- A track's tensioning screw pushes against this piece, inside a steel channel that is open downward.
- Datum: the screw's axis.
- The channel's inner faces are at x ±60 and its web is 39 above the axis, with bends of 6 mm inside radius. The piece is welded to them, and the cheeks are clamped on it meanwhile.
- An M20 screw passes through. Its 30 mm hexagon collar bears on the front; a nut clamps it from the rear.
- Thrust: up to 9.8 kN rearward, when a stone jams in the track.
- Below, pairs of guide horns reaching x ±25 run along the channel. Normally they stay 106 below the axis, but a stone can lift them by some 30 mm.
- Need: 240 a year, in mud and water.

I treat it as a beam across the channel. The 30 mm collar spreads the 9.8 kN, so over a span of 120 mm the moment is 9.8 × (120 / 4 - 30 / 8) = 257 N m. The plate is 121 mm high; less the screw's hole and the notch below, 85 mm is left. At 10 mm thickness that gives 181 MPa with free edges, and the welds bring it down. At 5 mm it would be four times as much, so 10 mm S235 it is, laser-cut.

The full 120 mm width makes it the gauge on which the cheeks are clamped. The upper corners are cut off by 8 mm to clear the bends. A notch 60 mm wide and 15 deep in the lower edge lets lifted horns through. The hole is 20.6 mm, an easy fit for the M20 screw.

The part in build123d (millimetres):

```python
"""Bulkhead."""

from build123d import *

MEDIUM = 5
THICK = 10
AXIS_Z = 162
BEAM_W = 130
BEAM_ZS = (68, 206)
BEAM_BEND_R = 6
BULKHEAD_HOLE = 20.6
BEAM_WALL_Z = 80
HORN_NOTCH = (60, 15)


def beam_inside():
    """Outline of a plate across the inside of the channel, about the screw's axis. The cheeks are clamped on it for welding."""
    with BuildSketch() as outline:
        with Locations((0, BEAM_WALL_Z - AXIS_Z)):
            Rectangle(BEAM_W - 2 * MEDIUM, BEAM_ZS[1] - MEDIUM - BEAM_WALL_Z, align=(Align.CENTER, Align.MIN))
        chamfer(outline.vertices().group_by(Axis.Y)[-1], BEAM_BEND_R + 2)
        with Locations((0, BEAM_WALL_Z - AXIS_Z)):
            RectangleRounded(HORN_NOTCH[0], 2 * HORN_NOTCH[1], 4, mode=Mode.SUBTRACT)  # the horns pass where a stone lifts the track
    return outline.sketch


with BuildPart() as bulkhead:
    with BuildSketch():
        add(beam_inside())
        Circle(BULKHEAD_HOLE / 2, mode=Mode.SUBTRACT)
    extrude(amount=THICK)

result = bulkhead.part
```
